- Holds a microscope head's fore-and-aft tilt axis, with its brake and worm drive inside.
- Datum: tilt axis and the front face toward the head.
- Head with drapes and a push: up to about 150 N, 107 mm in front of the face. Its shaft runs in two 20 x 32 x 7 bearings.
- Travel: 30 degrees back to 120 forward. A 6 mm pin on the head, 33 mm from the axis, projects 5 mm behind the face. It stands straight below the axis when the head is upright, and moves toward the slide's side as the head tilts forward.
- Inside: a brake of 76 mm turns on the axis; a 22 mm motor, slanting by 40 degrees, reaches 71 mm below the axis. Two M4 screws hold the motor's block to the back of the front wall, 11.5 and 19.2 mm from the axis toward the slide, 30.8 and 40 mm below it. A 6 mm eccentric pin with an 8 mm head, 29.4 mm to the other side and 8.6 mm below the axis, sets the worm's mesh and is turned from the front. A lid closes everything 86 mm behind the face, with three M4 screws 48 mm from the axis on the slide's side, 6, 40 and 68 mm below it.
- Slide strip: flat side 56 mm from the axis, three M5 screws 29 mm below the axis, at depths 12, 40 and 68. Its drive nut is a 10 mm pin, 61 mm below the axis, depth 50.
- One 4 mm cable enters. 60 a year.

Bearings, worm and slide must all be true to each other, so I mill one piece of 6061 instead of screwing plates together.

A 20 mm front wall carries both bearings, 13 mm between their middles. The 150 N act 117 mm from the middle of the pair; these 17.6 N m load each with about 1.4 kN. An arc groove in the front face, 6.1 mm wide and 6 mm deep, takes the pin; its ends are the tilt stops.

Behind it lies a pocket 66 mm deep. Its round part is 78 mm across, 1 mm clear of the brake. The lower end stands 78 mm below the axis with a 5 mm wall, which clears the motor by 2 mm. Corners of 10 mm or more let a stout cutter reach the floor.

Most walls are 5 mm. On the slide's side I leave 17 mm, because the M5 holes go 14 mm deep. A 10 mm hole in the lower end lets the cable in.

The part in CadQuery (millimetres):

```python
"""Fore housing. The origin is on the tilt axis in the front face; z points toward the head, y down and x away from the slide."""

import math
import cadquery as cq

FORE_TILT = (-30, 120)
PITCH = {2.5: 0.45, 3: 0.5, 4: 0.7, 5: 0.8, 6: 1, 8: 1.25, 10: 1.5, 12: 1.75}
TIGHT = 0.02  # comes off the bored seat of a bearing (N7)
FORE_STOP_R = 33
BAR_BACK = 62
BAR_T = 14
FORE_X = -62
FORE_Y = -8
TILT_R = 44
TILT_DEPTH = 86
TILT_WALL = 20
WORM_CENTRES = 28
WORM_TURN = 40
WORM_FORK = 9
WORM_CHEEK = 15
WORM_THROW = 0.3
FORE_LID_SCREWS = [(-48, 6), (-48, 40), (-48, 68)]
SHIFT_Z = -29
SHIFT_DRIVE = (-135, -112, -61)
LOWER_LINK_SCREWS = [(x, SHIFT_Z) for x in (-74, -102, -130)]


def sin(a):
    return math.sin(math.radians(a))


def cos(a):
    return math.cos(math.radians(a))


def polar(r, a):
    return (r * cos(a), r * sin(a))


def tap(body, plane, points, m, depth):
    """A blind thread, or a reamed blind hole, with its core drilled deeper."""
    core, end = round(m - PITCH[m], 1), depth + math.ceil(2 * PITCH[m])
    return body.copyWorkplane(plane).pushPoints(points).cboreHole(core, m, depth, end)


BACK_X = FORE_Y + BAR_T - BAR_BACK
END_Y = 78
MOTOR_SCREWS = [(WORM_CENTRES - 17, -y) for y in (31, 43)]

# the inside of the front wall, turned to the worm; its y runs backwards
worm_side = cq.Workplane(
    cq.Plane(origin=(0, 0, -TILT_WALL), xDir=(cos(WORM_TURN), sin(WORM_TURN), 0), normal=(0, 0, -1))
)
lid_side = cq.Workplane("YX", origin=(0, 0, -TILT_DEPTH))
link_side = cq.Workplane("ZY", origin=(BACK_X, 0, 0))
cable_side = cq.Workplane("ZX", origin=(-12, END_Y, -60))

# housing
body = (
    cq.Workplane("XY")
    .moveTo(BACK_X, END_Y)
    .lineTo(BACK_X, (-BACK_X * sin(43) - TILT_R) / cos(43))
    .lineTo(*polar(TILT_R, -133))
    .threePointArc(polar(TILT_R, -54), polar(TILT_R, 25))
    .lineTo((TILT_R - END_Y * sin(25)) / cos(25), END_Y)
    .close()
    .extrude(-TILT_DEPTH)
)
body = body.edges("|Z").edges("<X").edges(">Y").fillet(3)
body = body.edges("|Z").edges("<X").edges("<Y").fillet(10)
body = body.edges("|Z").edges(">Y").edges(">X").fillet(10)

# room behind the front wall
r, end = TILT_R - 5, END_Y - 5
room = (
    cq.Workplane("XY", origin=(0, 0, -TILT_WALL))
    .moveTo(-r, end)
    .lineTo(-r, 0)
    .threePointArc(polar(r, -77.5), polar(r, 25))
    .lineTo((r - end * sin(25)) / cos(25), end)
    .close()
    .extrude(-TILT_DEPTH)
    .edges("|Z and >Y")
    .fillet(10)
)
body = body.cut(room)

# bore with a bearing seat at each end
seat_r = (32 - TIGHT) / 2
bore = (
    cq.Workplane("XZ")
    .polyline([
        (0, 0),
        (seat_r + 0.5, 0),
        (seat_r, -0.5),
        (seat_r, -7),
        (14, -7),
        (14, 7 - TILT_WALL),
        (seat_r, 7 - TILT_WALL),
        (seat_r, 0.5 - TILT_WALL),
        (seat_r + 0.5, -TILT_WALL),
        (0, -TILT_WALL),
    ])
    .close()
    .revolve(360, (0, 0), (0, 1))
)
body = body.cut(bore)

# worm pin, motor and lid
body = (
    body.copyWorkplane(worm_side)
    .pushPoints([(WORM_CENTRES, (WORM_FORK + WORM_CHEEK) / 2 + WORM_THROW)])
    .cboreHole(6, 9, 2, TILT_WALL)
)
body = tap(body, worm_side, MOTOR_SCREWS, 4, 10)
body = tap(body, lid_side, [(y, x) for x, y in FORE_LID_SCREWS], 4, 11)

# lower link and shift drive
body = tap(body, link_side, [(x - FORE_X, -z) for x, z in LOWER_LINK_SCREWS], 5, 12)
body = (
    body.copyWorkplane(link_side)
    .pushPoints([(SHIFT_DRIVE[1] - FORE_X, -SHIFT_DRIVE[2])])
    .cboreHole(9.9, 10, 10, 11)
)

# stop groove
start, stop = 90 + FORE_TILT[0], 90 + FORE_TILT[1]
inner, outer = FORE_STOP_R - 6.1 / 2, FORE_STOP_R + 6.1 / 2
groove = (
    cq.Workplane("XY")
    .moveTo(*polar(inner, start))
    .threePointArc(polar(inner, (start + stop) / 2), polar(inner, stop))
    .tangentArcPoint(polar(outer, stop), relative=False)
    .threePointArc(polar(outer, (start + stop) / 2), polar(outer, start))
    .tangentArcPoint(polar(inner, start), relative=False)
    .close()
    .extrude(-6)
)
body = body.cut(groove)  # its ends stop the tilt

body = body.copyWorkplane(cable_side).pushPoints([(0, 0)]).hole(10, 7)  # cable way

result = body
```
